The rocker that drives one pole of a 12 kV circuit breaker is live, and needs an axle in the epoxy box that surrounds it. The box has a 12 mm bore in each side, from 38 to 48 mm off the pole's centre plane; between them sits the rocker's steel hub, 75.4 mm long and also bored 12 mm, which turns 19° at each of 10,000 operations. The contact's 1,690 N and the 2:1 rocker load the axle with 1,690 × 1.5 = 2,500 N. Like poles stand 135 mm apart in dry SF6, with 75 kV impulses to withstand, and the yearly need is 4,500.

The axle passes right through the insulating box, so its material matters more than its shape. A steel pin would touch the live hub and bring its voltage out through both walls. Between the pin ends of neighbouring poles there would then be only 135 − 96 = 39 mm, against 135 − 75.4 = 60 mm between the hubs. Pultruded glass fibre keeps the voltage inside.

It is strong enough because the hub ends 0.3 mm from the box's bosses, which leaves the rod mainly in shear: 2,500 N / (2 × 112 mm²) = 11 MPa. The pressure in each boss is 1,250 N / (12 × 10 mm) = 10 MPa.

Ground rod is bought to diameter, cut to 96 mm, flush with the bosses, and chamfered 0.5 mm to enter the bores. At 11.95 mm it leaves the hub 0.05 mm of play to turn. The bosses have the same play, so the rod is glued into both, or it could creep out and let the rocker drop. The glue goes into the far bore and onto the rod's last 10 mm, so that none reaches the hub.

The model, in OpenSCAD:

```openscad
// Rocker pivot. One end is at z = 0; the pole's centre plane is at z = 48.

$fn = 96;

RUN = 0.05;
TRAY_W = 88;
PIVOT_L = TRAY_W + 8;
PIVOT_D = 12;

d = PIVOT_D - RUN;
length = PIVOT_L;

// A shaft of diameter d from z = 0 to length, with chamfered ends.
module dowel(d, length, edge = 0.5) {
    r = d / 2;
    rotate_extrude()
        polygon([
            [0, 0],
            [r - edge, 0],
            [r, edge],
            [r, length - edge],
            [r - edge, length],
            [0, length]
        ]);
}

dowel(d, length);
```
